At each end of a carriage, a roller presses a thin steel band back onto its bed. Design the frame that holds this roller: 1,000 a year.

Datum: the table's end face x = 0, outward positive; y from the centreline; z from the axis's mounting face. The face offers two arms, y = 53 to 70 on each side, with M3 threads at y ±59, z = 71.5 and holes 3.2 wide, 3.5 deep at y ±59, z = 66.

The roller is 10 across and 105 long, on bearings, with a fixed axle 3 x 112 at x = 16, z = 67.25. The band, 103 wide, pushes it up with at most 14 N. At x = 0 the band's top is at z = 66.4, and it falls outward.

A lid encloses everything: underside z = 76, sides y ±70.2, and a wiper from x = 22. The body passes below at z = 62. The axle must be held without extra parts. Indoor use, some grease.

Two cheeks, a roof and a wall against the table, at 1,000 a year and 14 N: that suits a moulding. Acetal is tough, indifferent to grease and elastic enough to grip a pressed axle.

The walls that run outward start 2.4 thick and taper to about 1.8. The inner cheeks start at y ±52.8 and leave the roller at least 0.3 at each end. The outer walls stand at y ±69.8. The end wall stops at z = 69 between the cheeks, so the band passes 2.6 beneath it. The frame is 21.5 long and reaches z = 75.5, which keeps it inside lid and wiper.

Cheeks, roof and outer walls run along x with 0.75° of draft, so a plain two-plate tool opens that way without slides. Two pegs locate the frame, and two M3 screws hold it. The axle's holes run across the pull and are drilled afterwards in a jig: 3.5 through the outer walls, then reamed to 2.9 in the inner cheeks, where the axle is pressed in.

CAD program (FreeCAD, mm):

```python
"""Roller frame."""

import math
import FreeCAD as App
import Part
from FreeCAD import Vector

WIDTH = 140
SIDE = WIDTH / 2
BED_Z = 61.5
BAND_T = 0.15
EDGE = 0.3
TABLE_L = 130
TABLE_Z = 63
ARM_Y = 53
ROLLER_D = 10
AXLE_D = 3
AXLE_SEAT_D = AXLE_D - 0.1
PRESS_X = 81
PRESS_GAP = 0.6
PRESS_Z = BED_Z + BAND_T + PRESS_GAP + ROLLER_D / 2
FRAME_L, FRAME_WALL, FRAME_TOP, FRAME_BRIDGE_Z, FRAME_DRAFT, FRAME_INSET, FRAME_FILLET = 21.5, 2.4, 75.5, 69, 0.75, 0.2, 0.8
FRAME_SCREW_Y, FRAME_SCREW_Z, PEG_Z, PEG_D, PEG_PLAY, PEG_L = 59, 71.5, 66, 3.2, 0.3, 2.5
BOTH = (1, -1)


def drafted(outline, length):
    """A drafted solid along x from a right-angled outline of (y, z) corners, counterclockwise."""
    base = [Vector(0, y, z) for y, z in outline]
    n = len(base)
    inset = length * math.tan(math.radians(FRAME_DRAFT))
    inward = []
    for i in range(n):
        way = (base[(i + 1) % n] - base[i]).normalize()
        inward.append(Vector(0, -way.z, way.y))
    end = [base[i] + (inward[i - 1] + inward[i]) * inset + Vector(length, 0, 0) for i in range(n)]
    faces = [Part.Face(Part.makePolygon(points + points[:1])) for points in (base, end)]
    for i in range(n):
        j = (i + 1) % n
        faces.append(Part.Face(Part.makePolygon([base[i], base[j], end[j], end[i], base[i]])))
    return Part.Solid(Part.Shell(faces))


def span(y0, y1, z0, z1):
    """The corners of a rectangle between these edges."""
    return [(y0, z0), (y1, z0), (y1, z1), (y0, z1)]


def arch(inner, outer, under):
    """The corners of a bridge on two legs, with its underside at z = under."""
    return [(-outer, TABLE_Z), (-inner, TABLE_Z), (-inner, under), (inner, under),
            (inner, TABLE_Z), (outer, TABLE_Z), (outer, FRAME_TOP), (-outer, FRAME_TOP)]


def moulded_frame():
    """The roller frame as it leaves the mould; x = 0 is the table's end."""
    inner, outer = ARM_Y - FRAME_INSET, SIDE - FRAME_INSET
    plate = drafted(arch(inner, outer, FRAME_BRIDGE_Z), FRAME_WALL)
    walls = [
        drafted(arch(inner, inner + FRAME_WALL, FRAME_TOP - FRAME_WALL), FRAME_L),
        drafted(span(outer - FRAME_WALL, outer, TABLE_Z, FRAME_TOP), FRAME_L),
        drafted(span(-outer, -outer + FRAME_WALL, TABLE_Z, FRAME_TOP), FRAME_L),
    ]
    part = plate.multiFuse(walls).removeSplitter()

    def is_inside(edge):
        at, box = edge.CenterOfMass, edge.BoundBox
        if box.XLength > 1:
            # corners under the bridge and under the top wall
            return abs(abs(at.y) - inner) < 0.5 and at.z > TABLE_Z + 1
        # feet of the walls on the plate
        return abs(at.x - FRAME_WALL) < 0.01 and (box.ZLength > 1 or abs(at.z - (FRAME_TOP - FRAME_WALL)) < 0.1)

    inside = [e for e in part.Edges if is_inside(e)]
    part = part.makeFillet(FRAME_FILLET, inside)

    pegs = [Part.makeCylinder((PEG_D - PEG_PLAY) / 2, PEG_L, Vector(0, s * FRAME_SCREW_Y, PEG_Z), Vector(-1, 0, 0)) for s in BOTH]
    part = part.multiFuse(pegs).removeSplitter()
    part = part.makeChamfer(EDGE, [e for e in part.Edges if e.CenterOfMass.x < -PEG_L + 0.01])

    for s in BOTH:
        part = part.cut(Part.makeCylinder(3.4 / 2, FRAME_WALL, Vector(0, s * FRAME_SCREW_Y, FRAME_SCREW_Z), Vector(1, 0, 0)))
    return part


part = moulded_frame()
for s in BOTH:
    at, way = Vector(PRESS_X - TABLE_L / 2, s * SIDE, PRESS_Z), Vector(0, -s, 0)
    part = part.cut(Part.makeCylinder((AXLE_D + 0.5) / 2, FRAME_WALL + 1, at, way))
    part = part.cut(Part.makeCylinder(AXLE_SEAT_D / 2, SIDE - ARM_Y + 1, at, way))

result = part
Part.show(result)
```
